This cover completes a cast robot forearm and protects its leads. Origin: the wrist centre; x along the wrist drive, z away from the elbow, in mm.

The casting ends at a seam through (x, z): −1, −180; −22, −170; −50, −155; −88, −127; −113, −93; −121, −50; −114.5, −7; −99, 30; −89, 47. Carry its skin on: an oval bow that narrows from 70 wide near the root to 52 at the barrel, and an 80 mm barrel round x.

M2.5 threads in 5 mm spot faces look along −x at (x, y, z): −93, 0, 36.5; −108.5, ±36.5, 0; −116, ±22, −29; −115.5, ±22, −73. Four more look sideways at y ±22, at (x, z) −63, −157 and −44, −165.

The drive's board has plugs reaching x = −138.4, and three standoff screws on a 53 mm circle with heads at −136.1. The screws are at (y, z) 26.5, 0 and −13.25, ±22.95. The plugs, with their headers and lead combs, fill y ±7.5, z −26.5 to −9, and y −27.5 to −10, z ±7.5. Stay within x = −150. A hand may push with 140 N; the plugs must not be hit. 200 a year.

The difficult place is the flat end over the board, where a hand pushes straight towards the plugs. With the skin at x = −142 there is little depth, so the end face is 4 mm thick except over the plugs. There it thins to 2.2 and clears them by 1.4 mm. Three 6 mm posts stand 0.3 mm off the standoff screws, so a hard push goes into the standoffs. I estimate 0.6 mm of movement at 140 N, still to be tested.

Elsewhere the wall is 2.2 mm. Printing in PA12 suits 200 a year and allows the posts and deep screw pockets without tooling. It is painted afterwards.

The casting's edge is rough, so the shell keeps 0.5 to 0.9 mm off it. It locates by seven 4.7 mm pegs in the machined spot faces, with an M2.5 screw through each. Four side screws hold the end at the root.

The model, in build123d:

```python
"""Forearm shell. The origin here is the elbow's axis, so the wrist centre lies at z = 310. J5 is the wrist drive; J4 turns the forearm."""

import functools
import math
from dataclasses import dataclass, replace
from build123d import *

FOREARM = 310
J4_SEAM = 120
J5_SEAM = 53
SEAM = 0.5  # running gap between two links
SLIM = 40
COVER_HOLE = 3.1  # ISO 273 coarse, for M2.5


@dataclass(frozen=True)
class Size:
    name: str
    frame: str  # sizes of one frame share their output pieces and end plate
    flange: float
    body: float
    hub: float
    seal: float
    out_pcd: float
    out_n: int
    shoulder: float
    ring_bore: float  # crossed roller bearing
    ring_od: float
    ring_pitch: float
    spline_od: float  # strain wave set
    spline_w: float
    spline_pcd: float
    teeth_d: float
    cup: float
    boss: float
    boss_t: float
    nose: float
    boss_pcd: float
    boss_n: int  # the set is ordered with this many holes in its flexspline's boss; two of them are reamed for dowels
    boss_screw: int
    tie_screw: int  # holds the circular spline to the gear housing
    long_screw: int  # holds the motor to both
    stator: float  # frameless motor
    stack: float
    overhang: float
    stator_bore: float
    rim: float
    rotor_bore: float
    motor_nm: float
    discs: int  # brake
    brake_nm: float
    brake_screw: int
    rated: int
    peak: int

    mount_pcd = property(lambda s: (s.flange + s.body) / 2)
    cap_pcd = property(lambda s: s.ring_od + 7)
    dowel_at = property(lambda s: polar(s.mount_pcd, [DOWEL_TURN]))
    plate_pcd = property(lambda s: (s.stator + s.body) / 2)
    motor_at = property(lambda s: CUP_AT + s.cup)
    spline_at = property(lambda s: s.motor_at - s.spline_w)
    tie_thread = property(lambda s: s.long_screw + 1 - END_T - s.motor_l - s.spline_w)
    cap_bore = property(lambda s: s.ring_od - 2 * RING_LAND)
    cam_t = property(lambda s: s.spline_w - 2)
    motor_l = property(lambda s: STACK_AT + s.stack + 6)
    brake_at = property(lambda s: s.motor_at + s.motor_l + END_T)
    brake_more = property(lambda s: SECOND_DISC * (s.discs - 1))
    brake_grip = property(lambda s: s.brake_screw - 5)
    rear_at = property(lambda s: s.brake_at + s.brake_more)  # encoders and board are measured from here
    board_at = property(lambda s: s.rear_at + STANDOFF)
    o_ring = property(lambda s: s.spline_pcd - 10)
    winding_room = property(lambda s: s.stator - 2 * s.rim + 1.2)
    brake_seat = property(lambda s: s.motor_l + END_T + s.brake_more + BRAKE_HUB_L + 0.5)  # where the shaft's rear flats end, behind the spline


MEDIUM = Size("17", "17", flange=74, body=62, hub=45, seal=52, out_pcd=39, out_n=8, shoulder=37, ring_bore=30, ring_od=55, ring_pitch=41.5,
              spline_od=60, spline_w=6.5, spline_pcd=54, teeth_d=43.2, cup=27.9, boss=27.2, boss_t=3.5, nose=13, boss_pcd=21, boss_n=10, boss_screw=16, tie_screw=12, long_screw=50,
              stator=49, stack=14.5, overhang=4, stator_bore=34, rim=1.6, rotor_bore=25, motor_nm=0.42, discs=1, brake_nm=0.5, brake_screw=14, rated=31, peak=70)
SHORT = replace(MEDIUM, name="17 short", spline_w=5, cup=12.5, boss_t=2, boss_screw=14, tie_screw=10, long_screw=40, stack=8.5, motor_nm=0.25, brake_nm=0.25, rated=16, peak=37)
PILOT = 2
RING_LAND = 4
CUP_AT = 21
MOUNT_N = 8
DOWEL_TURN = 90 / MOUNT_N  # the module's dowel lies between a cap screw and a mounting screw
STACK_AT = 10.5
END_T = 4.5
BRAKE_HUB_L = 4
SECOND_DISC = 7
STANDOFF = 18
BOARD_T = 1.6
BOARD_PCD = 53
BUS_IN_AT = 15
BUS_OUT_AT = 21.5
COMB_AT = 6.5
COMB_L = 3
COMB_WAYS = 4
COMB_PITCH = 3
THIRDS = (90, 210, 330)  # brake screws and standoffs
SKIN = 2.2
LUG = 8
POCKET = 5
COLLAR_H = 13
ROOT_AT, ROOT_TOP, ROOT_EDGE = J4_SEAM + COLLAR_H, 163, 8
ROOT_CROWN, WEB_DRAFT = 1.4, 1.2  # the root's top is domed, to leave the sand
ROOT_ROOM = 56
BARREL_BACK, BARREL_EDGE, BARREL_BLEND = 142, 7, 11
BUMPER, BUMPER_POST, BUMPER_PLAY = 4, 6, 1.5  # the shell's end face is thick but over J5's headers; pushed in, its three posts land on the screws in the board's standoffs
SWEEP = [(8, 149, 0, 12, 37, 3), (-6, 149.5, 1, 13, 38.6, 4), (-22, 151, 6, 15.5, 38, 3.6), (-42, 154.5, 15, 18, 35, 3.2), (-68, 164.5, 32, 17.5, 32, 3),
         (-95, 186, 50, 16.5, 30, 2.8), (-113, 218, 70, 16.5, 28, 2.8), (-119, 250, 86, 16.5, 27, 2.8), (-119, 276, 90, 16, 26, 2.8), (-119, 302, 90, 15, 25, 2.8)]
SPLIT = [(-1, 130), (-22, 140), (-50, 155), (-88, 183), (-113, 217), (-121, 260), (-114.5, 303), (-99, 340), (-89, 357)]  # seam of the shell
SPLIT_DRAFT, SHELL_PLAY, PEG_PLAY = (0.045, 0.028), 0.8, 0.3  # the shell stands on pegs in milled seats, clear of the raw casting
SHELL_SCREWS = [(0, 346.5, -93, 11), (36.5, FOREARM, -108.5, 15), (22, 281, -116, 11), (22, 237, -115.5, 5)]  # half y, z, seat's x, grip
ROOT_SCREWS = [(-63, 153), (-44, 145)]
ROOT_LUG = 22
ROOT_GRIP = 5
FOREARM_SEAT = Plane((PILOT - J5_SEAM, 0, FOREARM), (0, 0, -1), (1, 0, 0))
UP = (Align.CENTER, Align.CENTER, Align.MIN)
FLIP = Rot(180, 0, 0)


def polar(diameter, angles):
    return [(diameter / 2 * math.cos(math.radians(a)), diameter / 2 * math.sin(math.radians(a))) for a in angles]


def chamfered(corners):
    """A section from corners (diameter, z) or (diameter, z, chamfer), as points (radius, z)."""
    points, out = [(c[0] / 2, c[1]) for c in corners], []
    for k, corner in enumerate(corners):
        here = points[k]
        if len(corner) < 3:
            out.append(here)
            continue
        for other in (points[k - 1], points[(k + 1) % len(points)]):
            share = corner[2] / math.dist(here, other)
            out.append((here[0] + (other[0] - here[0]) * share, here[1] + (other[1] - here[1]) * share))
    return out


def turned(corners):
    with BuildPart() as part:
        with BuildSketch(Plane.XZ):
            with BuildLine():
                Polyline(*chamfered(corners), close=True)
            make_face()
        revolve(axis=Axis.Z)
    return part.part


@functools.cache
def screw_slot(grip, length=70, draft=0):
    """A cover screw's hole along z from the joint face, and the pocket over its head, open toward +x."""
    with BuildPart() as slot:
        Cylinder(COVER_HOLE / 2, grip, align=UP)
        with BuildSketch(Plane.XY.offset(grip)):
            with Locations((POCKET / 2, 0)):
                SlotCenterToCenter(POCKET, POCKET)
        extrude(amount=length, taper=-draft)
    return slot.part


def swept(wall=0.0):
    """The bowed arm, lofted through rounded sections."""
    turns = [math.radians(quarter + a) for quarter in (90, 180, 270, 0) for a in (0, 15, 45, 75)]
    sections = []
    for x, z, slope, thick, wide, full in SWEEP:
        plane = Plane((x, 0, z), (0, 1, 0), (-math.cos(math.radians(slope)), 0, math.sin(math.radians(slope))))
        bulge = lambda v: math.copysign(abs(round(v, 9)) ** (2 / full), v)
        points = [plane.from_local_coords(((wide - wall) * bulge(math.cos(a)), (thick - wall) * bulge(math.sin(a)))) for a in turns]
        sections.append(Wire([Edge.make_spline(points, periodic=True, parameters=list(range(len(turns) + 1)))]))
    return Solid.make_loft(sections)


def barrel(wall, front):
    with BuildPart() as part:
        with Locations(Pos(wall - BARREL_BACK, 0, FOREARM) * Rot(90, 0, 0) * Rot(0, 90, 0) * Rot(0, 0, 90)):
            Cylinder(SLIM - wall, BARREL_BACK - wall - front, align=UP)
        fillet(part.edges().sort_by(Axis.X)[0], BARREL_EDGE - wall)
    return part.part


@functools.cache
def forearm_skin():
    with BuildPart() as skin:
        add(barrel(0, J5_SEAM + SEAM))
        add(swept())
        fillet([e for e in skin.edges().filter_by(GeomType.BSPLINE) if e.bounding_box().min.Z > FOREARM - SLIM - 5 and e.bounding_box().size.Z > 0.1], BARREL_BLEND)
        add(root())
    return skin.part


def root():
    with BuildPart() as part:
        with BuildSketch(Plane.XZ) as half:
            with BuildLine():
                TangentArc((0, ROOT_TOP + ROOT_CROWN / 2), (SLIM, ROOT_TOP - ROOT_CROWN), tangent=(1, 0))
                Polyline((SLIM, ROOT_TOP - ROOT_CROWN), (SLIM, ROOT_AT), (0, ROOT_AT), (0, ROOT_TOP + ROOT_CROWN / 2))
            make_face()
            fillet(half.vertices().sort_by_distance((SLIM, ROOT_TOP))[0], ROOT_EDGE)
        revolve(axis=Axis.Z)
    return part.part


def shell_zone(play=0.0):
    """All that lies outside the seam. The seam leans away from the middle plane, for draft."""
    seam = [(x - play, z - play / 2) for x, z in SPLIT]
    far, low = -BARREL_BACK - 30, J4_SEAM
    with BuildPart() as zone:
        with BuildSketch(Plane.XZ) as side:
            with BuildLine():
                Spline(*seam)
                Polyline(seam[-1], (far, seam[-1][1]), (far, low), (seam[0][0], low), seam[0])
            make_face()
        for way in (1, -1):
            extrude(side.sketch, amount=SLIM + 10, dir=(SPLIT_DRAFT[0], way, SPLIT_DRAFT[1]))
        Cylinder(SLIM + play, ROOT_TOP, align=UP, mode=Mode.SUBTRACT)
    return zone.part


def shell_screws():
    """Each lengthwise screw's seat on the forearm, z toward its head and x outward, with its grip."""
    spots = [(side * y, z, x, grip) for y, z, x, grip in SHELL_SCREWS for side in ((1, -1) if y else (1,))]
    return [(Plane((x, y, z), (0, y, max(z - FOREARM, 0)), (-1, 0, 0)).location, grip) for y, z, x, grip in spots]


def root_screws():
    return [Plane((x, side * ROOT_LUG, z), (1, 0, 0), (0, side, 0)).location for x, z in ROOT_SCREWS for side in (1, -1)]


def root_lugs(play=0.0):
    """The web under the arm that the shell's side screws go into."""
    with BuildPart() as lugs:
        with BuildSketch(Plane.XZ):
            (outer, high), (inner, low), wall = *ROOT_SCREWS, -ROOT_ROOM / 2 - 4
            Polygon((outer, high), (inner, low), (wall, low), (wall, high), (outer, high + 12), align=None)
            offset(amount=LUG / 2 + 0.3 + play)
        extrude(amount=ROOT_LUG, both=True, taper=WEB_DRAFT)
    return lugs.part


def bumper():
    """The inside of the shell's end face, in the coordinates of J5's board."""
    back, head = BARREL_BACK + FOREARM_SEAT.origin.X - SHORT.board_at, BOARD_T + 2.5 + PEG_PLAY
    first, last = -BUS.depth - BUMPER_PLAY, COMB.position.X + COMB_L / 2 + BUMPER_PLAY
    with BuildPart() as pad:
        with BuildSketch(Plane.XY.offset(back)):
            Circle(SLIM)
            with Locations(*[Pos(0, 0, -end.position.Z) * end * Pos((first + last) / 2, 0) for end in (BUS_IN, BUS_OUT)]):
                RectangleRounded(last - first, SIGNAL.width - 2 * IN_COMB[2] + 2 * BUMPER_PLAY, 2, mode=Mode.SUBTRACT)
            with Locations((BUS_IN_AT - BUS.depth, BUS_OUT_AT - last)):
                Circle(BUMPER, mode=Mode.SUBTRACT)
        extrude(amount=-BUMPER)
        with Locations((0, 0, head)), Locations(*board_holes()):
            Cylinder(BUMPER_POST / 2, back - head, align=UP)
    return pad.part


@functools.cache
def screw_pocket(grip):
    return turned([(0, 0), (COVER_HOLE, 0), (COVER_HOLE, grip), (POCKET, grip), (POCKET, SLIM), (0, SLIM)])


def board_holes():
    """The board faces away from the motor, so its y is the module's -y."""
    return [(x, -y) for x, y in polar(BOARD_PCD, THIRDS)]


@dataclass(frozen=True)
class Connector:
    """A keyed pair. The header's mouth lies on x = 0, and the plug comes from +x"""
    name: str
    depth: float
    width: float
    height: float
    rear: float
    ways: int  # in a row
    pitch: float
    rows: int = 1


BUS = Connector("keyed power connector, 2 ways, 3 mm pitch, 13 A", 6, 7.4, 4.8, 3.5, 2, 3)
SIGNAL = Connector("keyed signal connector, 6 ways in two rows, 1.25 mm pitch, 1.5 A", 6, 6, 4.8, 3.5, 3, 1.25, 2)
BUS_IN = Pos(BUS_IN_AT, 0, BOARD_T + BUS.height / 2)
BUS_OUT = Pos(0, BUS_OUT_AT, BOARD_T + BUS.height / 2) * Rot(0, 0, -90)
IN_COMB = [(COMB_WAYS / 2 - way - 0.5) * COMB_PITCH for way in (0, 1, 3)]  # where the red, the black and the yellow lead lie
COMB = Pos(BUS.rear + COMB_AT, 0, -BUS.height / 2)

with BuildPart() as room:
    add(barrel(SKIN, J5_SEAM))
    with Locations(FOREARM_SEAT.offset(-SHORT.board_at).location * FLIP):
        add(bumper(), mode=Mode.SUBTRACT)
    add(swept(SKIN))
    with Locations(*[at for at, _ in shell_screws()]):
        Cylinder(LUG / 2, 2 * BARREL_BACK, mode=Mode.SUBTRACT)
    with Locations(*root_screws()):
        Cylinder(LUG / 2, SLIM, align=UP, mode=Mode.SUBTRACT)
with BuildPart() as shell:
    add(forearm_skin())
    add(shell_zone(SHELL_PLAY), mode=Mode.INTERSECT)
    add(room.part, mode=Mode.SUBTRACT)
    add(root_lugs(SHELL_PLAY), mode=Mode.SUBTRACT)
    for at, grip in shell_screws():
        with Locations(at):
            Cylinder((POCKET - PEG_PLAY) / 2, grip - 0.5, align=UP)  # stands in the forearm's spot face
            add(screw_slot(grip) if at.position.Z >= FOREARM else screw_pocket(grip), mode=Mode.SUBTRACT)
    with Locations(*root_screws()):
        add(screw_pocket(ROOT_GRIP), mode=Mode.SUBTRACT)

result = shell.part
```
